This part locks a bought insert into a quick coupling and frees it under the thumb, with at most 15 N. y runs inward from the mouth face, x from the axis toward the thumb.

The housing's slot spans y 1.8 to 3.7, and to 4.8 on the thumb side, outside a wall of 4.2 radius. It is 9.4 wide above x 0 and 10.2 below, which leaves a ledge. The mouth is 7.6 across.

The insert's collar, 7.3 across with a 38° ramp, passes the slot. Its back wall, at y 3.8, must then be held against 35 N, at any angle of swivel.

Travel is 1.2, ending on a guide whose top starts at x 5.4 and rises 4°; beyond 2.8 from its middle, the top falls away at 28° on both sides. The pad's recess is 10.5 wide, y 0.85 to 14.4, with a round tail of 2.45 radius. A spring 3.8 across pushes outward at y 8.5, x 7.6, with 1 N.

Make 200,000 a year.

One moulding does both jobs: a plate that slides in the slot, and a thumb pad on top of it.

The plate is 1.7 mm thick with a window 7.5 wide. The window's lip lies 3.0 mm below the axis, so it catches the collar by 3.65 − 3.0 = 0.65 mm. Pressed 1.2 mm, it clears the mouth by 0.4 mm. Its front has a 28° bevel, along which the insert's collar pushes the plate aside. Its back is square and holds.

Barbs 10.0 across keep the latch in. They squeeze through the 9.4 slot by bending the 0.85 mm side bars 0.3 mm each, a strain near 3%, so I choose PEEK. Under the pad the bars thicken to cheeks 2.8 mm deep, because the thumb presses well behind the plate and bends them.

The pad is dished 0.15 mm. The spring's seat runs out toward the tail. A two-plate tool that opens along y makes the shape. The pad's underside rises 4° with the guide, but ahead of the plate that would lean against the draw, an undercut of 0.06 mm over 0.85 mm. So that strip runs level, at x 6.74 in the middle, and the pad stops on the guide beside and behind the plate.

CAD program (CadQuery, mm):

```python
"""Latch."""

import cadquery as cq
from math import cos, radians, sin, sqrt, tan

LENGTH, HEIGHT = 30.7, 15.5
DRAFT, EDGE, PLAY = 0.6, 0.2, 0.1  # PLAY: a side, where mouldings slide
HEAD_R, HEAD_STRAIGHT, FLANK_R, TAIL_R = 6.1, 3.5, 17.5, 3.3
CREASE_Z, CREASE_R, FACET = 2.8, 0.8, 28
SHROUD = 0.85  # the housing's wall, the same all round the pad
FLOOR_X = 3
WALL_R = 4.2
SLOT_Y = 1.8
SLOT_T = 1.9
PAD_X, PAD_RAKE, PAD_DISH, PAD_EDGE, PAD_GAP = 7.8, 5.7, 0.15, 0.3, 0.2
UNDER_X, UNDER_RAKE = 6.6, 4
WINDOW_W, LIP_X = 7.5, -3
BEVEL_ANGLE = 28  # flat enough for a square-edged collar to cam the plate aside
PLATE_W, WINDOW_TOP, WINDOW_R, CHEEK_T, CHEEK_L = 9.2, 5.8, 1, 1.1, 1.1
PRESS, BARB_H, BARB_LAND, BARB_L = 1.2, 0.4, 0.3, 2.2
SPRING_Y = 8.5
SPRING_X = 4.4
POCKET_D = 4
LATCH_FITTED = 3.2
SLOT_BACK = SLOT_Y + SLOT_T
SLOPE = tan(radians(DRAFT))


def plan(inset, corner):
    """The outline of the housing's front end, seen from the thumb and drawn in by inset: a square front, flanks that sweep in, and a round tail."""
    w, drop = HEAD_R - inset, FLANK_R - HEAD_R
    run = sqrt((FLANK_R - TAIL_R) ** 2 - drop**2)
    reach = (TAIL_R - inset) / (FLANK_R - TAIL_R)
    meet_x, meet_y = HEAD_STRAIGHT + run + run * reach, drop * reach
    outline = (
        cq.Workplane("XY")
        .moveTo(inset, -w)
        .lineTo(inset, w)
        .lineTo(HEAD_STRAIGHT, w)
        .tangentArcPoint((meet_x, meet_y), relative=False)
        .tangentArcPoint((meet_x, -meet_y), relative=False)
        .tangentArcPoint((HEAD_STRAIGHT, -w), relative=False)
        .close()
    )
    return cq.Sketch().face(outline.val()).vertices("<X").fillet(corner)


def slanted(face, angle, length):
    """A face run out along y, at an angle toward x."""
    direction = cq.Vector(sin(radians(angle)), cos(radians(angle)), 0)
    return cq.Solid.extrudeLinear(face, direction * length)


def roof(x, rake, dish=0):
    """All that lies under a flat or dished crown with two facets; it starts at x and rises toward the tail."""
    eaves = x - (HEIGHT - CREASE_Z) * tan(radians(FACET))
    section = cq.Workplane("XY").polyline(
        [(x, CREASE_Z), (eaves, HEIGHT), (-LENGTH, HEIGHT), (-LENGTH, -HEIGHT), (eaves, -HEIGHT), (x, -CREASE_Z)]
    )
    if dish:
        section = section.threePointArc((x - dish, 0), (x, CREASE_Z))
    face = cq.Face.makeFromWires(section.close().val())
    face = face.fillet2D(CREASE_R, cq.Workplane(obj=face).vertices(">X").vals())
    return slanted(face.moved(cq.Location(cq.Plane.named("XZ"))), rake, LENGTH)


def top_edges(part):
    """Where the upright walls of a part meet its roof."""
    walls = part.faces().filter(lambda face: abs(face.normalAt().x) < 2 * SLOPE)
    return walls.edges().filter(lambda edge: edge.BoundingBox().xmin > FLOOR_X)


def behind_plate(x, y, r):
    """What lies behind the thin part of the latch's plate: up to the ramp at x where its cheeks begin, and the wall round the insert's collar."""
    collar = cq.Workplane("XZ", origin=(x, y, 0)).circle(r).extrude(-2 * CHEEK_T)
    return (
        cq.Workplane("XY")
        .polyline([(-HEIGHT, y), (x, y), (x + 2 * CHEEK_L, y + 2 * CHEEK_T), (-HEIGHT, y + 2 * CHEEK_T)])
        .close()
        .extrude(HEIGHT, both=True)
        .union(collar)
    )


# Thumb pad
latch = (
    cq.Workplane("YZ")
    .placeSketch(plan(SHROUD + PAD_GAP, PAD_EDGE + EDGE))
    .extrude(HEIGHT)
    .intersect(roof(PAD_X, PAD_RAKE, PAD_DISH))
)
latch = top_edges(latch).fillet(PAD_EDGE).cut(roof(UNDER_X, UNDER_RAKE))
# Ahead of the plate the underside runs level, so that the tool's front half draws; the two cuts meet just behind the plate's front face
latch = latch.cut(roof(UNDER_X + (SLOT_Y + EDGE) * tan(radians(UNDER_RAKE)), 0))

# The spring's seat runs out toward the tail
seat = (
    cq.Workplane("YZ")
    .center(SPRING_Y + (HEIGHT - POCKET_D) / 2, 0)
    .slot2D(HEIGHT, POCKET_D)
    .extrude(HEIGHT)
    .intersect(roof(SPRING_X + LATCH_FITTED - SPRING_Y * SLOPE, DRAFT))
)
latch = latch.cut(seat)

# Plate: its side bars spring in as the barbs go down the slot, and thicken to cheeks that carry the thumb's moment
front = cq.Plane.named("XZ", (0, SLOT_Y + PLAY, 0))
depth = 2 * PLAY - SLOT_T - CHEEK_T
tip, root = PLATE_W / 2 + BARB_H, sqrt(PLATE_W**2 / 4 - BARB_L**2)
bars = [(PAD_X, PLATE_W / 2), (0, PLATE_W / 2), (0, tip), (-BARB_LAND, tip), (-BARB_L, root)]
window = (
    cq.Workplane(front)
    .moveTo(LIP_X + WINDOW_W / 2, WINDOW_W / 2)
    .threePointArc((LIP_X, 0), (LIP_X + WINDOW_W / 2, -WINDOW_W / 2))
    .lineTo(WINDOW_TOP, -WINDOW_W / 2)
    .lineTo(WINDOW_TOP, WINDOW_W / 2)
    .close()
    .extrude(depth)
    .edges("|Y")
    .edges(">X")
    .fillet(WINDOW_R)
)
plate = (
    cq.Workplane(front)
    .moveTo(0, PLATE_W / 2)
    .threePointArc((-PLATE_W / 2, 0), (0, -PLATE_W / 2))
    .close()
    .extrude(depth)
    .union(
        cq.Workplane(front)
        .polyline(bars + [(x, -z) for x, z in reversed(bars)])
        .close()
        .extrude(depth)
    )
    .cut(window)
    .cut(behind_plate(PRESS + PLAY, SLOT_BACK - PLAY, WALL_R + PLAY))
    .intersect(roof(UNDER_X + EDGE, UNDER_RAKE))
)
latch = latch.union(plate)

# Bevel of the lip: the window's own arc, run in at a slant, so that the insert's collar bears on its middle
arc = cq.Face.makeFromWires(cq.Workplane(front).circle(WINDOW_W / 2).val())
latch = latch.cut(slanted(arc, BEVEL_ANGLE, SLOT_T))

result = latch
```
